After the lead is soldered, this piece closes the front of a transformer terminal and guides the fitter's wire in. y runs outward from the core, z up from its top; poles are 13.2 mm apart.
- The housing ends at y 44.3. Its chamber, 10.8 wide and z 2 to 23, is open to the front.
- Under its floor (z 0) are two ribs, 9.2 apart, with back faces at y 21. The floor has a slot, 9.2 wide, from y 31.65 to its front.
- The clamp's opening lies between a floor at z 6 and a jaw at z 11; both end at y 37.5. The cage's body ends at y 34.5. In front of it the jaw is 5.4 wide and the floor 4.4, with an apron down to z 1; the floor rises by up to 4.85 to clamp.
- Wires up to 6 mm².
- A live lug, 8.4 wide, hangs to z −13.5 at y 33.25 to 35.25. Above z −5.5 its neck is 6 wide.
- A snap-in marker needs a ledge with its underside at z 18 and a slot from y 37.4 to 41.5. It lies on the housing's top, which slopes down at 40° from y 35, z 26.5.
- Keep a 12 mm finger off live metal. No clamp force reaches this piece.
- 140,000 a year.

The cover carries no clamp force, so it can be a thin snap-on moulding in flame-retardant PA6. It is 13.1 mm wide to suit the pitch.

A funnel, about 8.5 mm wide at the front, narrows to 5.6 × 4.2 mm at the clamp. Its lower edge ends 0.6 mm above the clamp's floor and its upper edge 0.2 mm below the jaw, so strands meet no step. A 12 mm finger cannot pass through it.

A plug fills the chamber's front and ends 0.25 mm before the cage, which it guides. The plug also forms the marker's ledge and slot. A recess 1 mm deep in the top edge lets a blade prise the marker off.

The skirt runs down to z −27 at its front, but its lower edge rises toward the core: under the lug it is at z −22.4, 9 mm below it. It is 9.7 mm wide inside, so a round 12 mm fingertip enters by less than 3 mm.

Two arms, 1 mm thick, snap behind the ribs with about 0.5 mm of overlap. They are short, so repeated opening needs a test.

Fitting bends the skirt's sides more than the arms. Each arm is free over only 2.3 mm, but it grows from the back end of a side that is 1.7 mm thick, some 21 mm high and itself free behind the cross wall at y 37.75, 17 mm from the barb. By height × thickness³ / length³ the arm is (4.7 × 1³ / 2.3³) / (21 × 1.7³ / 17³) = 18 times as stiff as the side. So the side takes nearly all of the 0.5 mm, at a strain of 1.5 × 1.7 × 0.5 / 17² = 0.4%, and the arm some 0.03 mm, at 1.5 × 1 × 0.03 / 2.3² = 0.9%. PA6 bears some 4%.

The model, in FreeCAD:

```python
"""Terminal cover. It slides on from the front once the lead is soldered, and carries none of the clamp's forces."""

import FreeCAD as App
import Part
from FreeCAD import Vector
from math import radians, tan

DRAFT = 0.5
POLE_W = 13.1
SEAM_Y = 23
NOSE_Y = 44.3
POLE_BOTTOM = -18
SHOULDER_Z = 26.5
BOSS_Y = 35
MOUTH_W, MOUTH_TOP, MOUTH_BOTTOM = 8.8, 11, -5.5
COVER_TOP, COVER_BOTTOM, COVER_Y, COVER_LEAN, PRY_W, PRY_DEPTH = 18.6, -27, 48, 3.5, 9.5, 1
MARKER_ANGLE = 40
CLIP_Y = 37.4
CLIP_END = 41.5
CLIP_Z = 18
BARB = 0.5
SNAP_PLAY = 0.2
SCREW_Y = 29.5
CAGE_L = 10
CAGE_T = 2
CAGE_R = 1
WIRE_ROOM = 5
CAGE_PLAY = 0.25
CEILING_Z = 23
FLOOR_Z = 2
CHAMBER_W = 10.8
RIB_GAP = 9.2
RIB_Y = 21
THROAT_W, SKIRT_IN, ARM_T, ARM_Z, ARM_ENDS, WALL_T = 5.6, 9.7, 1, -5, (18, 26), 1.5
BAR_T = 2
NECK_W = 6
PIN_LOW = -32
PIN_FRONT = 53


def outline(points):
    return Part.makePolygon([*points, points[0]])


def band(width, y0, y1, z):
    """A rectangle across the pole's middle, at height z."""
    x = width / 2
    return outline([Vector(-x, y0, z), Vector(x, y0, z), Vector(x, y1, z), Vector(-x, y1, z)])


def side(x, points):
    """A side profile at x, from its y and z."""
    return outline([Vector(x, y, z) for y, z in points])


def inset(points, distance):
    """The corners of a profile with every side moved inward."""
    pairs = list(zip(points, [*points[1:], points[0]]))
    turn = 1 if sum(a[0] * b[1] - b[0] * a[1] for a, b in pairs) > 0 else -1
    normals = [Vector(a[1] - b[1], b[0] - a[0], 0).normalize() * turn for a, b in pairs]
    corners = []
    for i, (y, z) in enumerate(points):
        before, after = normals[i - 1], normals[i]
        move = (before + after) * (distance / (1 + before.dot(after)))
        corners.append((y + move.x, z + move.y))
    return corners


def across(width, *points):
    """A side profile, drafted both ways from the pole's middle."""
    ends = inset(points, width / 2 * tan(radians(DRAFT)))
    left, right = [Part.makeLoft([side(0, points), side(x, ends)], True, True) for x in (-width / 2, width / 2)]
    return left.fuse(right).removeSplitter()


def core_pin(width, y0, y1, tip, root):
    """A cored hollow that widens from its tip toward its mouth."""
    grow = abs(root - tip) * tan(radians(DRAFT))
    return Part.makeLoft([band(width, y0, y1, tip), band(width + 2 * grow, y0 - grow, y1 + grow, root)], True, True)


def to_front(shape):
    """Stands a shape up, so that its -z becomes y and its y becomes z."""
    return shape.rotated(Vector(0, 0, 0), Vector(1, 0, 0), 90)


def front_pin(width, z0, z1, tip):
    return to_front(core_pin(width, z0, z1, -tip, -PIN_FRONT))


def on_slope(y):
    return SHOULDER_Z - (y - BOSS_Y) * tan(radians(MARKER_ANGLE))


CAGE_Z = FLOOR_Z + BAR_T
CAGE_FRONT = SCREW_Y + CAGE_L / 2 + CAGE_PLAY
APRON_Y = SCREW_Y + CAGE_L / 2 + CAGE_R + CAGE_T / 2
THROAT_Y = APRON_Y + CAGE_T / 2 + CAGE_PLAY
BAR_TOP = CAGE_Z + CAGE_T + WIRE_ROOM + BAR_T


def cover_mouth():
    """The funnel, which ends just before the clamp's opening and within its outline, and the recess for prising off the marker."""
    funnel = to_front(Part.makeLoft([
        band(MOUTH_W + 0.3, MOUTH_BOTTOM - 1.2, MOUTH_TOP + 0.1, -(COVER_Y + COVER_LEAN)),
        band(THROAT_W, CAGE_Z + CAGE_T + 0.6, BAR_TOP - BAR_T - 0.2, -(THROAT_Y - 0.1)),
    ], True, True))
    return funnel.fuse(front_pin(PRY_W, COVER_TOP - PRY_DEPTH, COVER_TOP + 1, NOSE_Y + 0.7))


def cover_hollow():
    """Room for the lead and the solder lug, a slot for jaw and apron, and a pocket under the funnel; the wall before the lug keeps fingers off."""
    wall = THROAT_Y + WALL_T
    hollow = core_pin(SKIRT_IN, wall, COVER_Y + COVER_LEAN, -1.5, PIN_LOW)
    hollow = hollow.fuse(core_pin(NECK_W + 0.4, wall, COVER_Y, FLOOR_Z + 1, -2)).removeSplitter()
    room = side(-POLE_W, [(THROAT_Y, CAGE_Z + 0.4), (COVER_Y + 0.2, MOUTH_BOTTOM - 0.2),
                          (COVER_Y + COVER_LEAN - 1.6, PIN_LOW), (THROAT_Y, PIN_LOW)])
    hollow = hollow.common(Part.Face(room).extrude(Vector(2 * POLE_W, 0, 0)))
    for pin in (core_pin(SKIRT_IN, ARM_ENDS[0] - 1, ARM_ENDS[1] + 1, ARM_Z, PIN_LOW),
                core_pin(SKIRT_IN, ARM_ENDS[1], THROAT_Y, 0, PIN_LOW),
                core_pin(RIB_GAP - 0.2 - 2 * ARM_T, ARM_ENDS[0] - 0.5, ARM_ENDS[1] + 1, 0, ARM_Z - 1),
                core_pin(NECK_W + 0.4, CAGE_FRONT - 1, THROAT_Y - 0.1, BAR_TOP + 0.2, -1)):
        hollow = hollow.fuse(pin).removeSplitter()
    return hollow


back, toe, face, arm = SEAM_Y + 0.1, COVER_Y + COVER_LEAN, NOSE_Y + 0.05, RIB_GAP / 2 - 0.1
cover = across(POLE_W, (back, -0.05), (back, POLE_BOTTOM), (COVER_Y - 2, COVER_BOTTOM), (toe - 1, COVER_BOTTOM), (toe, COVER_BOTTOM + 1),
               (COVER_Y, COVER_TOP - 2), (COVER_Y - 0.5, COVER_TOP - 0.7), (COVER_Y - 1.7, COVER_TOP), (face, COVER_TOP), (face, -0.05))
# The two long front edges, at the cover's sides
cover = cover.makeChamfer(0.5, [e for e in cover.Edges if e.Length > POLE_W and e.CenterOfMass.y > COVER_Y
                                and abs(e.CenterOfMass.x) > POLE_W / 4])
# A plug rides on the housing's floor, on both sides of its slot, guides the cage and holds the marker
cover = cover.fuse(across(2 * arm, (THROAT_Y, -1), (face + 1, -1), (face + 1, FLOOR_Z + 1), (THROAT_Y, FLOOR_Z + 1))).removeSplitter()
cover = cover.fuse(across(
    CHAMBER_W - 0.1, (CAGE_FRONT, FLOOR_Z), (face + 0.5, FLOOR_Z), (face + 0.5, BAR_TOP - 0.4), (THROAT_Y + WALL_T, BAR_TOP - 0.4),
    (THROAT_Y + WALL_T, CLIP_Z - 3), (CLIP_Y - 1, CLIP_Z - 3), (CLIP_Y - 1, CLIP_Z), (CLIP_Y, CLIP_Z), (CLIP_Y, CEILING_Z - 0.1),
    (CAGE_FRONT, CEILING_Z - 0.1))).removeSplitter()
cover = cover.fuse(across(
    CHAMBER_W - 0.1, (CLIP_END, CLIP_Z - 1), (face + 0.1, CLIP_Z - 1), (face + 0.1, COVER_TOP - 0.1),
    (CLIP_END, on_slope(CLIP_END) - 0.05))).removeSplitter()
# Two barbed arms snap in behind the ribs of the housing's bay
cover = cover.fuse(across(2 * arm, (ARM_ENDS[0], ARM_Z), (back + 1, ARM_Z), (back + 1, -0.3), (ARM_ENDS[0], -0.3))).removeSplitter()
half = [(arm - 0.1, ARM_ENDS[0] + 0.3), (arm + BARB + 0.1, RIB_Y - 0.7), (arm + BARB + 0.1, RIB_Y - SNAP_PLAY)]
barbs = outline([Vector(x, y, ARM_Z + 0.2) for x, y in half + [(-x, y) for x, y in reversed(half)]])
cover = cover.fuse(Part.Face(barbs).extrude(Vector(0, 0, -ARM_Z - 0.7))).removeSplitter()
cover = cover.cut(cover_mouth())
cover = cover.cut(cover_hollow())

result = cover.removeSplitter()
Part.show(result)
```
